Under each gearmotor the chassis floor is open so that the motor can be lowered out. I need something to close that opening against stones and wet grass, one for the left and one for the right, 400 a year.

Measure x from the machine's centre line and y rearward from the front wheel axle. The left opening runs from x 170 to the side wall and from y 52 to 516; the right one mirrors it. The wall stands from x 286 to 290, and its lower edge is level with the floor's underside. A cross tube crosses below the floor from y 22 to 82 and hangs 30 down. The floor has M6 threads at (161, 100), (161, 300), (161, 500) and (260, 528). A battery tie rod's M6 nut sticks out below it at (162, 180). Stay above the cross tube's underside. Nothing rests on this part, but it will scrape over stumps.

This is a flat cover that has to come off easily, so I laser cut it from 3 mm S235 and powder coat it. It measures 138 by 456. It starts 2 behind the cross tube, which already covers the front of the opening, and laps the floor by 18 along the inner edge and 24 at the rear. The outer edge runs to x 290, under the full thickness of the wall. No screw holds that edge, so it relies on the plate's stiffness.

Four 6.6 holes meet the M6 threads. A slot 20 wide, open to the inner edge, clears the tie rod's nut, so the battery strap can stay tight while the plate is off. With no bends or countersinks, the same blank turned over fits the other side. The corners are rounded by 5.

CAD program (CadQuery, mm):

```python
"""Belly plate. Closes the opening under a gearmotor; its outer edge lies under the wall."""

import cadquery as cq

CLEAR = {4: 4.5, 5: 5.5, 6: 6.6, 8: 9, 10: 11, 12: 13}  # clearance holes, ISO 273
PLATE = 4
WALL_X = 286  # inside face
BELLY_T, BELLY_X, BELLY_YS, BELLY_SCREWS = 3, 152, (84, 540), ((161, 100), (161, 300), (161, 500), (260, 528))
RING_X = WALL_X + PLATE
BATTERY = (77, 181, 167)  # 12 V 20 Ah
STRAP_Y = 180
ROD_SLEEVE = (6.5, 16)
STRAP_BOLT_X = 2 * BATTERY[0] + ROD_SLEEVE[1] / 2

result = (
    cq.Workplane("XY")
    .box(RING_X - BELLY_X, BELLY_YS[1] - BELLY_YS[0], BELLY_T)
    .edges("|Z")
    .fillet(5)
    .translate(((BELLY_X + RING_X) / 2, sum(BELLY_YS) / 2, 0))
    .faces(">Z")
    .workplane(origin=(0, 0, 0))
    .pushPoints(BELLY_SCREWS)
    .hole(CLEAR[6])
    .pushPoints([(BELLY_X, STRAP_Y)])
    .slot2D(2 * (STRAP_BOLT_X - BELLY_X) + 20, 20)
    .cutBlind(-BELLY_T)
)
```
